Under a 302 mm stainless cooking pot lies a 5 mm layer of soft aluminium that spreads the heat. Design the piece that closes this layer in from below and stands on the hob. The pot's underside turns up into its wall with a 20 mm radius. Pot and aluminium are both hollow by 0.5 mm: flat over the middle 100 mm, then falling in a shallow cone to a ring of 250 mm diameter. One hot blow in a press bonds the piece to the aluminium and the aluminium to the pot, and shuts the piece's rim on the pot.

The piece must heat on induction as well as on gas and electric hobs, reach 250 °C, carry a 28 kg full set, and keep detergent away from the aluminium. The yearly need is 10,000.

Induction needs a magnetic face, and detergent calls for stainless, so the cap is 430, 0.6 mm thick. It is a shallow dish, made in one draw and trimmed.

Its rim has to reach the pot to shut the aluminium in. It meets the rounded heel at 283 mm diameter, where the heel has risen 3 mm, so the dish is 8 mm deep inside. The rim leans out by 15°. The inside corner has a 1.5 mm radius, two and a half thicknesses, so that the sheet bends without cracking.

The floor repeats the 0.5 mm hollow. The pot therefore stands on a ring from 250 to 276 mm across and not on its middle, where it could spin.

The part in OpenSCAD (millimetres):

```openscad
// Base cap.

$fn = 96;
REV_FN = 720;  // facets around the axis

BODY_R = 151;  // outside of the pot; its mouth is the 30 cm cookware size
HEEL = 20;
CAP_T = 0.6;
CAP_DRAFT = 15;
CAP_BEND = 1.5;
CAP_R = 141.5;  // inside, where its rim meets the heel
CORE_T = 5;  // heat spreader, as the bonding blow leaves it: it fills the cap up to the rim
HOLLOW = 0.5;  // all three layers are dished inward, so that the pot stands on a ring and can't spin
HOLLOW_FLAT = 50;  // a flat middle, then a shallow cone down to that ring
HOLLOW_R = 125;
CAP_H = CORE_T + HEEL - sqrt(pow(HEEL, 2) - pow(CAP_R - BODY_R + HEEL, 2));
CAP_FLARE = tan(CAP_DRAFT);

slope = atan(HOLLOW / (HOLLOW_R - HOLLOW_FLAT));  // of the shallow cone
bend_x = CAP_R - CAP_H * CAP_FLARE - CAP_BEND * tan((90 - CAP_DRAFT) / 2);  // centre of the bend

// Points of an arc, both ends included
function arc(centre, radius, from, to) =
    let (steps = ceil(abs(to - from) / 360 * $fn))
    [for (i = [0:steps])
        let (a = from + (to - from) * i / steps)
        centre + radius * [cos(a), sin(a)]];

module profile() {
    polygon(concat(
        // outside, from the axis to the rim
        [
            [0, HOLLOW - CAP_T],
            [HOLLOW_FLAT - CAP_T * tan(slope / 2), HOLLOW - CAP_T]
        ],
        arc([HOLLOW_R, 0], CAP_T, -90 - slope, -90),
        arc([bend_x, CAP_BEND], CAP_BEND + CAP_T, -90, -CAP_DRAFT),
        [
            [CAP_R + CAP_T / cos(CAP_DRAFT), CAP_H],
            // inside, from the rim back to the axis
            [CAP_R, CAP_H]
        ],
        arc([bend_x, CAP_BEND], CAP_BEND, -CAP_DRAFT, -90),
        [
            [HOLLOW_R, 0],
            [HOLLOW_FLAT, HOLLOW],
            [0, HOLLOW]
        ]
    ));
}

rotate_extrude($fn = REV_FN)
    profile($fn = 96);
```
